Inside a sealed servo motor, at about 90 °C, this part holds rear bearing and encoder on one axis and lets the wires pass. In mm forward of its seat in the housing, it meets a 59 bore, 7 deep; a 26×8 sliding bearing at 25-33 with a 1.4 wave spring behind it, giving 48 N radial and 40 N axial; and a 32.07 guard tube at 35-40. Behind the seat lie a 73.4 bore, four M4×12 screws on 66, a 3 pin at radius 33, and an encoder with a 38×2 spigot, its ears 5 back on M3 screws 43.5 apart, round a turning 21 coupling; six cable cores and, 45° on, three stator leads pass at radius 22-25, each bundle in a silicone grommet made for a 16×7 slot, a sensor pair passes at 23.6 in a grommet for a 5 hole, and an earth lug (M4) and a connector (two M3) are screwed on behind, for 1,000 motors a year.

No jets reach this part, so it can be 303 stainless, which cuts more freely than 316. Aluminium would cut faster still, but when warm its seat would open about twice as far from the steel bearing ring.

It is a plate with a long hub. The hub, 36 mm across, reaches 40 mm forward of the seat. It carries the bearing forward of the coupling and leaves the wires room outside it. Its wall is 5 mm round the bearing and 2 mm round the guard. The bearing seat is 26.02 mm, so the ring can slide, and the 23 mm bore behind it clears the coupling by 1 mm.

Turning gives the form; milling adds two 16 × 7 mm windows, the sensor's hole and the tapped holes. The windows leave 1.9 mm of metal to the spigot's edge. The 58.97 mm spigot and the bearing seat are ground in one holding, and the 38 mm encoder seat, which opens to the other side, is then ground true to them, because all three must share an axis.

The model, in FreeCAD:

```python
"""Rear carrier."""

import math

import FreeCAD as App
import Part
from FreeCAD import Vector


def polar(radius, angle):
    return radius * math.cos(math.radians(angle)), radius * math.sin(math.radians(angle))


def turned(x, y, angle):
    return polar(math.hypot(x, y), math.degrees(math.atan2(y, x)) + angle)


LEAD_IN = 0.5  # chamfer on bores, spigot, hub and flange
EDGE = 0.3  # broken edge
BOLT_ANGLE = 45
REAR_BEARING, REAR_BEARING_Z = (10, 26, 8), -183  # 6000, sliding
SLIDING_FIT = 0.02
WAVE_H = 1.4
SHOULDER_BORE = 23
STATOR_TURN = 130
LEAD_ANGLES = (-10, 5, 20)
PROBE_R = 23.6
PROBE_ANGLE = 105
CARRIER_Z = -208
SPIGOT_BORE = 59
CARRIER_CIRCLE = 66
CARRIER_SCREW = 4
SPRING_PIN_CLEAR = 3.2
FLANGE_D, FLANGE_T, SCREW_CLEAR = 73, 5, 4.5
CARRIER_SPIGOT_L, SPIGOT_PLAY, HUB_D, HUB_L, HUB_ROUND = 6, 0.03, 36, 40, 1
GUARD_D = 32
GUARD_SEAT_L = 5
GUARD_START = HUB_L - GUARD_SEAT_L
SPRING_SEAT = REAR_BEARING_Z - WAVE_H - CARRIER_Z
WINDOW_R, WINDOW_L, WINDOW_W = 23.7, 16, 7
CABLE_WINDOW, LEAD_WINDOW = 90, STATOR_TURN + LEAD_ANGLES[1]  # angles
SENSOR_HOLE, SENSOR_ANGLE = 5, (STATOR_TURN + PROBE_ANGLE) % 360
EARTH_SCREW = CARRIER_SCREW
EARTH_R = 25
EARTH_ANGLE = 40
SMALL_SCREW = 3
ENCODER_D = 38
ENCODER_SEAT = 2.5
EAR_PITCH = 43.5
SOCKET_ANGLE = 290
SOCKET_R = 25
SOCKET_EARS = 12
SOCKET_EAR_OUT = 6.2
CARRIER_SPIGOT_D, CARRIER_SEAT_D = SPIGOT_BORE - SPIGOT_PLAY, REAR_BEARING[1] + SLIDING_FIT
CARRIER_OUTSIDE = [
    (HUB_D / 2 - LEAD_IN, HUB_L), (HUB_D / 2, HUB_L - LEAD_IN), (HUB_D / 2, CARRIER_SPIGOT_L), (CARRIER_SPIGOT_D / 2 - LEAD_IN, CARRIER_SPIGOT_L),
    (CARRIER_SPIGOT_D / 2, CARRIER_SPIGOT_L - LEAD_IN), (CARRIER_SPIGOT_D / 2, 0), (FLANGE_D / 2 - LEAD_IN, 0), (FLANGE_D / 2, -LEAD_IN),
    (FLANGE_D / 2, EDGE - FLANGE_T), (FLANGE_D / 2 - EDGE, -FLANGE_T)]
CARRIER_REAR_BORE = [
    (ENCODER_D / 2 + EDGE, -FLANGE_T), (ENCODER_D / 2, LEAD_IN - FLANGE_T), (ENCODER_D / 2, ENCODER_SEAT - FLANGE_T),
    (SHOULDER_BORE / 2, ENCODER_SEAT - FLANGE_T)]
CARRIER_FRONT_BORE = [
    (GUARD_D / 2 + EDGE, HUB_L), (GUARD_D / 2, HUB_L - LEAD_IN), (GUARD_D / 2, GUARD_START), (CARRIER_SEAT_D / 2 + LEAD_IN, GUARD_START),
    (CARRIER_SEAT_D / 2, GUARD_START - 1), (CARRIER_SEAT_D / 2, SPRING_SEAT), (SHOULDER_BORE / 2, SPRING_SEAT)]
SOCKET_SCREWS = [turned(SOCKET_R + SOCKET_EAR_OUT, side * SOCKET_EARS / 2, SOCKET_ANGLE) for side in (-1, 1)]
CARRIER_TAPS = [
    *[(SMALL_SCREW, side * EAR_PITCH / 2, 0) for side in (-1, 1)], *[(SMALL_SCREW, x, y) for x, y in SOCKET_SCREWS], (EARTH_SCREW, *polar(EARTH_R, EARTH_ANGLE))]


def half_section(corners):
    points = [Vector(x, 0, z) for x, z in corners]
    return Part.Face(Part.makePolygon(points + points[:1]))


def hole(d, x, y):
    return Part.makeCylinder(d / 2, 2 * HUB_L, Vector(x, y, -HUB_L))


def window(angle):
    """A slot across the radius at the angle."""
    r, half = WINDOW_W / 2, (WINDOW_L - WINDOW_W) / 2
    low, high, z = WINDOW_R - r, WINDOW_R + r, -HUB_L
    wire = Part.Wire([
        Part.LineSegment(Vector(-half, low, z), Vector(half, low, z)).toShape(),
        Part.Arc(Vector(half, low, z), Vector(half + r, WINDOW_R, z), Vector(half, high, z)).toShape(),
        Part.LineSegment(Vector(half, high, z), Vector(-half, high, z)).toShape(),
        Part.Arc(Vector(-half, high, z), Vector(-half - r, WINDOW_R, z), Vector(-half, low, z)).toShape()])
    slot = Part.Face(wire).extrude(Vector(0, 0, 2 * HUB_L))
    return slot.rotated(Vector(0, 0, 0), Vector(0, 0, 1), angle - 90)


carrier = half_section([*CARRIER_OUTSIDE, *CARRIER_REAR_BORE, *CARRIER_FRONT_BORE[::-1]]).revolve(Vector(0, 0, 0), Vector(0, 0, 1), 360)

# round at the foot of the hub
hub_foot = [
    e for e in carrier.Edges
    if isinstance(e.Curve, Part.Circle) and abs(e.Curve.Radius - HUB_D / 2) < 1e-4 and abs(e.Curve.Center.z - CARRIER_SPIGOT_L) < 1e-4]
carrier = carrier.makeFillet(HUB_ROUND, hub_foot)

cutters = [hole(SCREW_CLEAR, *polar(CARRIER_CIRCLE / 2, BOLT_ANGLE + 90 * i)) for i in range(4)]
cutters.append(hole(SPRING_PIN_CLEAR, CARRIER_CIRCLE / 2, 0))
cutters += [window(angle) for angle in (CABLE_WINDOW, LEAD_WINDOW)]
cutters.append(hole(SENSOR_HOLE, *polar(PROBE_R, SENSOR_ANGLE)))
cutters += [hole(d, x, y) for d, x, y in CARRIER_TAPS]
carrier = carrier.cut(cutters)

result = carrier
Part.show(result)
```
